Water and grit settle in this removable cup under a fuel pump. Datum: pump axis and the cup's sealing rim, depth measured down.

- Gasket above the rim: rubber, 54 mm outside, 44.2 inside, 4 mm thick, in a recess of 55 mm bore. The rim squeezes it by 0.6 mm.
- A locating lip, 44.7 mm across at the rim and 44.1 at its end, hangs 7 mm into the cup.
- Filter: 34 mm across, reaching 27 mm deep.
- Filter spring: 20 mm outside, seated 24.6 mm deep under the filter. It should be 18.6 mm long when the cup is on, and needs centring below.
- A nut presses up on the middle of the base with 600 N, on a ring 13.6 to 16 mm across.
- Petrol and water inside, road dirt outside; removed often by hand.
- -20 to +100 °C; 20,000 a year.

Drivers will drop this cup, and a nut loads its base, so I draw it from 0.8 mm DC01 steel and zinc plate it against water.

The spring sets the depth: 24.6 + 18.6 + 0.8 mm of floor makes 44 mm. The floor is flat to about 10 mm radius, then slopes up, so it centres the 20 mm spring by itself. The nut's ring bears within that flat.

The wall is 47.2 mm across at the top and tapers slightly for drawing. Inside, it clears the lip by 0.5 mm. Some 5 mm remains round the filter for dirt to fall.

The rim turns outward and then down, 54.4 mm across. Its top is a rounded crown at 25 mm radius. The 600 N falls on that narrow line, 600/(2π × 25) = 3.8 N/mm, and no cut edge touches the rubber.

The model, in OpenSCAD:

```openscad
/* Bowl. */

$fn = 96;

BOWL_T = 0.8;
BOWL_H = 44;
BOWL_R = 23.6;
SKIRT_R = 26.4;
SKIRT_H = 3;
BOWL_LINE = [
    [0, -BOWL_H],
    [12, -BOWL_H],
    [BOWL_R - 0.9, -35],
    [BOWL_R, -BOWL_T],
    [SKIRT_R - 0.2, -BOWL_T],
    [SKIRT_R, -SKIRT_H]
];
BOWL_RADII = [5, 7, 1.3, 1.3];

function unit(v) = v / norm(v);
function left(v) = [-v.y, v.x];
function reverse(list) = [for (i = [len(list) - 1 : -1 : 0]) list[i]];

// The points of a line that runs so far to the left of another; radii round the inner corners of that other.
function beside(line, radii, gap) =
    let (
        last = len(line) - 1,
        ways = [for (i = [1 : last]) unit(line[i] - line[i - 1])],
        corner_radii = [0, each radii, 0]
    )
    [
        for (i = [0 : last])
            let (
                u = ways[max(i - 1, 0)],
                v = ways[min(i, last - 1)],
                turn = atan2(cross(u, v), u * v),
                radius = sign(turn) * corner_radii[i], // negative where the line turns right
                centre = line[i] + left(u + v) * radius / (1 + u * v),
                steps = ceil(abs(turn) * $fn / 360)
            )
            for (j = [0 : steps])
                let (way = atan2(u.y, u.x) + turn * j / max(steps, 1))
                centre + (gap - radius) * left([cos(way), sin(way)])
    ];

// The section of a sheet that lies to the left of a line.
module strip(line, radii, thickness) {
    polygon(concat(beside(line, radii, 0), reverse(beside(line, radii, thickness))));
}

rotate_extrude()
    strip(BOWL_LINE, BOWL_RADII, BOWL_T);
```
